In each pole of a 400 V transfer switch a turning piece carries the moving contacts through 40 degrees. Measure x along its axis from the pole's middle. The pole is 35 wide, with bores of 22.25 through both side walls, whose inner faces lie at x = ±15.5. Two copper blades, 56 x 12 x 2.5, cross the axis on either side of x = 6, with 3 mm between them when closed. Behind each lies a spring 10 wide and 2 high. A 3 x 16 pin from x = -2 to 14 holds them. The piece is driven from the left by a six-tooth spline, 15.4 over the roots and 18.6 over the tips, with teeth 3.8 wide but for two of 5.4, opposite each other and in line with the blades, which reaches x = -4.6. It must drive the next pole's like piece in line with itself. The row's stop sends an estimated 19 N m through the first piece. It must insulate neighbouring phases and bear arcs nearby. 80,000 a year.

Insulation, bearings and couplings all fall to one piece, so it is moulded in PA6-GF30 V0, with slides forming both ends.

Journals of 22 run in the pole's bores. Flanges of 26 just inside the walls cover the bores and set the end play at 0.3 each side.

Each blade and its spring has its own window, drafted outward from the middle. A web 2 thick stands between the blades. The 3 mm knife therefore lifts each blade 0.5 off the web, and the springs can follow wear.

The left end has a socket 13.4 deep for the spline. The right end has a dog 6 long with the same teeth, two of them wide, so the next rotor fits only with its blades in line. The pin hole is blind: 2 mm of plastic separates the live pin from the socket. Roots are rounded by 0.5 against the stopping shock, which remains to be tested.

The part in CadQuery (millimetres):

```python
"""Rotor. Its two windows hold the blades along y; the splined dog drives the next pole's socket."""

from math import radians, tan
import cadquery as cq

DRAFT = 0.5
SLOPE = tan(radians(DRAFT))
WALL, RIB = 2, 1.2
CORNER_R = 0.8
ROOT_R = 0.5
CORE_ROD_R = 0.2
PLAY = 0.1
SNUG = 0.05
HEX_PLAY = 0.06
PITCH = 35
TAB_T = 3
KNIFE_X = 6
BLADE_W = 12
BLADE_T = 2.5
BLADE_WEB = 2
LEAF_H = 2
JOURNAL = 22
ROTOR_END = PITCH / 2 - PLAY
ROTOR_FLANGE = 26
DOG_L, DOG_BORE, HUB_DOG_L = 6, 10, 13
SPLINE_ROOT, SPLINE_TIP, SPLINE_TEETH, SPLINE_TOOTH, SPLINE_MASTER, SPLINE_R = 15.4, 18.6, 6, 3.8, 5.4, 0.6
BLADE_PIN_D = 3
BLADE_PIN_L = 16


def about(middle, size):
    return (middle - size / 2, middle + size / 2)


def steps(start, *lands):
    """The half section of a stepped piece that begins at start and has lands of (diameter, end)."""
    starts = [start, *[end for _, end in lands]]
    return [(d, place) for (d, end), begin in zip(lands, starts) for place in (begin, end)]


BLADE_PIN_END = KNIFE_X - BLADE_PIN_L / 2


def spline(play=0):
    """Two wide teeth let a rotor go on only with its blades in line with the others."""
    section = cq.Sketch().rect(JOURNAL, SPLINE_MASTER + play)
    for i in range(1, SPLINE_TEETH // 2):
        section = section.rect(JOURNAL, SPLINE_TOOTH + play, angle=i * 360 / SPLINE_TEETH)
    return (
        section.clean()
        .circle((SPLINE_TIP + play) / 2, mode="i")
        .clean()
        .circle((SPLINE_ROOT + play) / 2)
        .clean()
        .vertices()
        .fillet(SPLINE_R)
        .reset()
    )


flange = PITCH / 2 - WALL - 3 * PLAY
window = about(KNIFE_X, TAB_T + 2 * (BLADE_T + LEAF_H))
flare = 2 * HUB_DOG_L * SLOPE
lands = steps(-ROTOR_END, (JOURNAL, -flange), (ROTOR_FLANGE, WALL - flange), (JOURNAL, flange - WALL), (ROTOR_FLANGE, flange), (JOURNAL, ROTOR_END))

rotor = (
    cq.Workplane("XY")
    .polyline([(-ROTOR_END, 0), *[(x, d / 2) for d, x in lands], (ROTOR_END, 0)])
    .close()
    .revolve(360, (0, 0, 0), (1, 0, 0))
    .edges("%CIRCLE")
    .filter(lambda e: abs(e.Center().x) < flange - PLAY and e.radius() < ROTOR_FLANGE / 2 - PLAY)
    .fillet(ROOT_R - PLAY)
)

dog = (
    cq.Workplane("YZ", origin=(ROTOR_END, 0, 0))
    .placeSketch(spline(flare))
    .extrude(DOG_L, taper=DRAFT)
    .faces(">X")
    .edges()
    .fillet(CORE_ROD_R)
)
socket = (
    cq.Workplane("YZ", origin=(-ROTOR_END, 0, 0))
    .placeSketch(spline(flare + HEX_PLAY))
    .extrude(BLADE_PIN_END - WALL + ROTOR_END, taper=DRAFT)
    .faces(">X")
    .edges()
    .fillet(CORE_ROD_R)
)
rotor = (
    rotor.union(dog)
    .cut(socket)
    .edges()
    .filter(lambda e: abs(abs(e.Center().x) - ROTOR_END) < 1e-3 and e.Length() < JOURNAL)
    .fillet(ROOT_R)  # the dog's root and the socket's mouth
)

# the windows narrow from their outer ends to the middle plane
spread = JOURNAL * SLOPE
windows = (
    cq.Sketch()
    .rect(window[1] - window[0] + 2 * spread, BLADE_W + 2 * (SNUG + spread))
    .vertices()
    .fillet(CORNER_R + spread)
    .reset()
    .rect(BLADE_WEB - 2 * spread, 2 * BLADE_W, mode="s")
)
half = (
    cq.Workplane("XZ", origin=(KNIFE_X, JOURNAL, 0))
    .placeSketch(windows)
    .extrude(JOURNAL, taper=DRAFT)
)
rotor = rotor.cut(half).cut(half.mirror("XZ"))

bore_l = ROTOR_END + DOG_L - (window[1] + RIB)
bore = cq.Solid.makeCone(
    DOG_BORE / 2,
    DOG_BORE / 2 - bore_l * SLOPE,
    bore_l,
    cq.Vector(ROTOR_END + DOG_L, 0, 0),
    cq.Vector(-1, 0, 0),
)
pin = (
    cq.Workplane("YZ", origin=(BLADE_PIN_END, 0, 0))
    .circle(BLADE_PIN_D / 2)
    .extrude(ROTOR_END - BLADE_PIN_END)
)

result = rotor.cut(cq.Workplane(obj=bore)).cut(pin)
```
